An enclosed conductor rail feeds a travelling foundry robot. It hangs slot down beside a track beam, and needs something to hang from that also keeps metal splashes and dross off it.

Measured from the beam's inner face and its top:

- beam: 160 high, 4,498 long, steel
- rail: 56 wide, centred 60 from the face, 11.5 kg
- six hangers, the first 249 from the beam's end and then every 800; their upper faces are 46 above the beam's top, each with an M6 thread, and each may sit 1 off its place
- the carriage's underside passes 63 above the beam's top
- an arm of the carriage passes 122 from the face

One is needed per track section, 20 a year.

One piece can be both bracket and roof. A 100 × 100 × 4 steel angle, sawn to the beam's 4,498, does it with no bending. It must be ordered cold-formed, as hot-rolled angles of this width are thicker. Its corner then comes rounded, not sharp as drawn, but no hanger bears there.

One leg stands against the beam, half below its top and half above, so there is 50 mm of overlap to weld. The other leg reaches inwards, with its underside 46 above the beam, where the hangers bear. It ends 100 from the beam's face: 12 past the rail's edge, and 22 short of the passing arm. Its upper face is at 50, which leaves 13 under the carriage for the screw heads.

The six holes are 8 mm for M6 screws, so each hanger can sit 1 mm off and still be screwed down without forcing the rail. S235 welds readily to the beam, and the rail's weight is small for a leg supported along its whole length.

The part in build123d (millimetres):

```python
"""Conductor hood, drawn upside down: x runs along the beam, y inwards from its inner face, and z down from the hood's upper face, which is 50 above the beam's top."""

from build123d import *

def grid(xs, ys):
    return [(x, y) for x in xs for y in ys]


EDGE_BREAK = 0.5
TRACK_LENGTH = 4498
GAUGE = 600
BEAM = 160
TIE_LENGTH = GAUGE - BEAM
HOOD = 100
HOOD_T = 4
HANGER_X = [249 + 800 * i for i in range(6)]
HANGER_HOLE = 8
DUCT_Y = 160


def outline(*corners, on=Plane.XY):
    """A polygon; a third number rounds that corner."""
    with BuildSketch(on) as sketch:
        Polygon(*[c[:2] for c in corners], align=None)
        for x, y, r in [c for c in corners if len(c) > 2]:
            fillet(sketch.vertices().sort_by_distance((x, y, 0))[0], r)
    return sketch.sketch


def holes(places, d, depth=None):
    with Locations(*places):
        Hole(d / 2, depth)


def break_edges(part, size=EDGE_BREAK, axis=Axis.Z):
    """Chamfers outline and windows on the first and the last face along the axis."""
    first, *_, last = part.faces().sort_by(axis)
    chamfer(first.edges() + last.edges(), size)


with BuildPart() as part:
    extrude(outline((0, 0), (HOOD, 0), (HOOD, HOOD_T), (HOOD_T, HOOD_T), (HOOD_T, HOOD), (0, HOOD), on=Plane.YZ), TRACK_LENGTH)
    break_edges(part, axis=Axis.X)
    holes(grid(HANGER_X, [TIE_LENGTH / 2 - DUCT_Y]), HANGER_HOLE)

result = part.part
```
